A robot's electronics slide into its closed base as one drawer behind a rear panel. This part is the drawer's floor. Dimensions are from the middle of the panel's inner face, x across, y into the base.

- Four M4 screws come through the panel at x = ±45 and ±135 mm, 6 mm above the base's runners.
- The opening is 306 mm wide, and its sill stands 1 mm above the runners.
- Five upright plates, 6.35 mm thick and 144 mm deep, stand at x = −138.8, −90.8, −42.8, 5.2 and 107.2 mm. Each has two M3 threads in its foot, at y = 47 and 97 mm.
- A 1.2 kg choke stands at x = 69, y = 176 mm, with four M4 screws 56 × 46 mm apart.
- A fan, 80 mm square, hangs ahead of the plates, centred at x = −72 mm, with holes 71.5 mm apart.
- The plates' heat and earth current must reach the panel. Four of the plates are also wired to an earth stud on it.
- 300 a year.

This floor is also the heat path, so I make it from 9.53 mm 6061 and leave it bare. Its rear edge is milled flat and set against the panel with heat-conducting paste, which gives 292 × 9.53 = 2780 mm² of contact. Dry, even a milled edge would touch only on its high spots, and a laser-cut one on fewer.

The thickness also lets M4 threads go straight into the edges, 12 mm deep: four at the rear for the panel and two in front for the fan. No brackets are needed. The plates are held from below by ten countersunk M3 screws, so nothing catches on the runners.

The main area is 292 × 144 mm, as deep as the plates. Only the choke needs a floor farther in, so it gets a tongue 78 mm wide that reaches to 204 mm, and the rest of the base stays open. The outline is laser-cut and the holes are drilled and tapped in a jig.

The model, in build123d:

```python
"""Tray. y = 0 is its rear edge, on the panel; z = 0 is its underside, 1.2 mm above the runners."""

import math
from typing import NamedTuple
from build123d import *

def chained(bends):
    """A closed outline of arcs (start, middle, end) and corners (middle None), with straight lines between them."""
    edges = []
    for (a, mid, b), following in zip(bends, bends[1:] + bends[:1]):
        if mid is not None:
            edges.append(Edge.make_three_point_arc(a, mid, b))
        edges.append(Edge.make_line(b, following[0]))
    return Wire(edges)


def cornered(corners):
    """The polygon through corners (x, y, radius), rounded at each."""
    points, bends = [Vector(c[0], c[1]) for c in corners], []
    for k, (p, (_, _, r)) in enumerate(zip(points, corners)):
        a, b = (points[k - 1] - p).normalized(), (points[(k + 1) % len(points)] - p).normalized()
        half = math.acos(max(-1, a.dot(b))) / 2
        bends.append((p + a * (r / math.tan(half)), p + (a + b).normalized() * (r / math.sin(half) - r), p + b * (r / math.tan(half))) if r else (p, None, p))
    return chained(bends)


def oblong(x0, x1, y0, y1, r):
    return cornered([(x0, y0, r), (x1, y0, r), (x1, y1, r), (x0, y1, r)])


def prism(outline, z0, z1, plane=Plane.XY):
    return Solid.extrude(plane.offset(z0) * Face(outline), plane.z_dir * (z1 - z0))


def rod(d, z0, z1, plane=Plane.XY):
    return Solid.make_cylinder(d / 2, abs(z1 - z0), plane.offset(min(z0, z1)))


def lathed(profile, plane=Plane.XY):
    """The profile (r, z) or (r, z, radius) revolved about the plane's normal."""
    return plane * Solid.revolve(Plane.XZ * Face(cornered([(*p, 0)[:3] for p in profile])), 360, Axis.Z)


PITCH = {3: 0.5, 4: 0.7, 5: 0.8, 6: 1, 8: 1, 10: 1.5, 12: 1, 14: 1, 16: 1, 18: 1, 20: 1, 22: 1, 23: 1}  # M8, and from M12 on: the fine threads of connectors
CLEAR = {3: 3.4, 4: 4.5, 5: 5.5, 6: 6.6}
SUNK_HEAD = {3: 6.72, 4: 8.96}  # ISO 10642
LEAD_IN = 0.5


def moved(spots, at):
    return [(at[0] + x, at[1] + y) for x, y in spots]


def both_sides(spots):
    return [(x, side * y) for x, y in spots for side in (1, -1)]


class Side(NamedTuple):
    """A face that tools come at: at height z over the plane, looking along (1) or against (-1) its normal."""
    z: float
    way: int = 1
    plane: Plane = Plane.XY

    def sunk(self, depth):
        return self._replace(z=self.z - self.way * depth)

    def frame(self, x=0, y=0):
        return Plane(self.plane.from_local_coords((x, y, self.z)), self.plane.x_dir, self.plane.z_dir * self.way)


class Holes(NamedTuple):
    """Drilled, reamed, tapped or flat-bottomed holes; a blind one is drilled deeper than it is tapped or reamed."""
    side: Side
    spots: list
    d: float
    depth: float
    kind: str = "drill"
    through: bool = True
    counterbore: tuple = ()  # diameter, depth
    countersink: float = 0  # diameter

    def solids(self):
        r, over = self.d / 2, 0.5
        mouth = [(r, over)]
        if self.counterbore:
            mouth = [(self.counterbore[0] / 2, 20), (self.counterbore[0] / 2, -self.counterbore[1]), (r, -self.counterbore[1])]
        if self.countersink:
            mouth = [(self.countersink / 2, over), (self.countersink / 2, 0), (r, r - self.countersink / 2)]
        end = [(r, -self.depth - over * self.through), (0, -self.depth - over * self.through)]
        if self.kind == "tap" and not self.through:
            core, floor = r - PITCH[self.d] / 2, -self.depth - 2 * PITCH[self.d]
            end = [end[0], (core, -self.depth), (core, floor), (0, floor - 0.6 * core)]
        if self.kind == "ream" and not self.through:
            core, floor = r - 0.1, -self.depth - 0.6
            end = [end[0], (core, -self.depth), (core, floor), (0, floor - 0.6 * core)]
        cutter = lathed([(0, mouth[0][1]), *mouth, *end])
        return [self.side.frame(*spot) * cutter for spot in self.spots]

    def places(self, frame, lift=0):
        return [frame * self.side.sunk(-lift).frame(*spot).location for spot in self.spots]


class Seat(NamedTuple):
    """A stepped bore: (diameter, depth) from the face inward, with a lead-in at each of its fits."""
    side: Side
    steps: list
    fits: tuple = ()
    centre: tuple = (0, 0)
    over: float = 6  # stock above the face

    def solids(self):
        profile, top = [(0, self.over)], self.over
        for k, (d, depth) in enumerate(self.steps):
            edge = top if k else 0
            profile += [(d / 2 + LEAD_IN, top)] * (top != edge) + [(d / 2 + LEAD_IN, edge), (d / 2, edge - LEAD_IN)] if d in self.fits else [(d / 2, top)]
            profile.append((d / 2, top := -depth))
        return [lathed([*profile, (0, top)], self.side.frame(*self.centre))]


class Spigot(NamedTuple):
    """A round face out to reach, with a stepped hub left standing on it: (diameter, height), the last with a lead-in."""
    side: Side
    reach: float
    steps: list
    over: float = 16

    def solids(self):
        profile, low = [(0, self.over), (self.reach / 2, self.over), (self.reach / 2, 0)], 0
        for d, height in self.steps:
            profile += [(d / 2, low), (d / 2, low := height)]
        profile[-1:] = [(d / 2, low - LEAD_IN), (d / 2 - LEAD_IN, low), (0, low)]
        return [lathed(profile, self.side.frame())]


class Flat(NamedTuple):
    """A milled face or pocket floor: x0, x1, y0, y1 and corner radius; open: no wall stands round it."""
    side: Side
    box: tuple
    over: float = 7
    open: bool = True

    def solids(self):
        ends = sorted((self.side.z, self.side.z + self.side.way * self.over))
        return [prism(oblong(*self.box), *ends, self.side.plane)]


class BackFace(NamedTuple):
    """A round face for screw heads, cut from behind through a bore."""
    side: Side
    d: float
    bore: float
    over: float = 3

    def solids(self):
        return [rod(self.d, 0, self.over, self.side.frame())]


class Groove(NamedTuple):
    """A groove as wide as its cutter, along a path of lines and arcs."""
    side: Side
    path: Wire
    width: float
    depth: float

    def outline(self, inset=0):
        half = self.width / 2 - inset
        return Face(self.path.offset_2d(half), [self.path.offset_2d(-half)] if self.path.is_closed else [])

    def solids(self):
        return [Solid.extrude(self.side.plane.offset(self.side.sunk(self.depth).z) * self.outline(), self.side.frame().z_dir * (self.depth + 1))]


def tapped(side, spots, m, depth, through=False):
    return Holes(side, spots, m, depth, "tap", through)


def countersunk(side, spots, m, depth):
    return Holes(side, spots, CLEAR[m], depth, countersink=SUNK_HEAD[m])


def machine(features):
    """Cuts the features into the part that is being built."""
    for kinds in ((Flat, Spigot), (Seat, BackFace), (Groove,), (Holes,)):
        if cutters := [solid for feature in features if isinstance(feature, kinds) for solid in feature.solids()]:
            add(cutters, mode=Mode.SUBTRACT)


class Plate(NamedTuple):
    outline: Wire
    thick: float
    windows: tuple = ()
    cuts: tuple = ()


TRAY_SIZE = (146, 144, 9.53)
TRAY_SCREWS = (-135, -45, 45, 135)
RACK_AT = (-142, -94, -46, 2, 104)
RACK_THICK = 6.35
RACK_SCREWS = (-25, 25)
FAN_PITCH = 71.5
FAN_AT = -72
CHOKE = (78, 56, 68)
CHOKE_AT = (69, 176)
CHOKE_HOLES = both_sides([(28, 23), (-28, 23)])
FAN_THREADS = tapped(Side(-TRAY_SIZE[1], -1, Plane.XZ), [(FAN_AT + way * FAN_PITCH / 2, TRAY_SIZE[2] / 2) for way in (1, -1)], 4, 12)
CHOKE_THREADS = tapped(Side(TRAY_SIZE[2]), moved(CHOKE_HOLES, CHOKE_AT), 4, TRAY_SIZE[2], True)
RACK_HOLES = countersunk(Side(0, -1), [(x + RACK_THICK / 2, TRAY_SIZE[1] / 2 + y) for x in RACK_AT for y in RACK_SCREWS], 3, TRAY_SIZE[2])


def tray_outline(stock=0):
    (half, depth, _), left, right, front = TRAY_SIZE, CHOKE_AT[0] - CHOKE[0] / 2, CHOKE_AT[0] + CHOKE[0] / 2, CHOKE_AT[1] + CHOKE[1] / 2
    return cornered([(-half, -stock, 0), (half, -stock, 0), (half, depth, 3), (right, depth, 3), (right, front, 3), (left, front, 3), (left, depth, 3), (-half, depth, 3)])


TRAY = Plate(tray_outline(), TRAY_SIZE[2], cuts=(
    RACK_HOLES, CHOKE_THREADS, FAN_THREADS, tapped(Side(0, 1, Plane.XZ), [(x, TRAY_SIZE[2] / 2) for x in TRAY_SCREWS], 4, 12)))
plate = TRAY

with BuildPart() as part:
    with BuildSketch():
        add(Face(plate.outline, list(plate.windows)))
    extrude(amount=plate.thick, dir=(0, 0, 1))
    machine(plate.cuts)

result = part.part
```
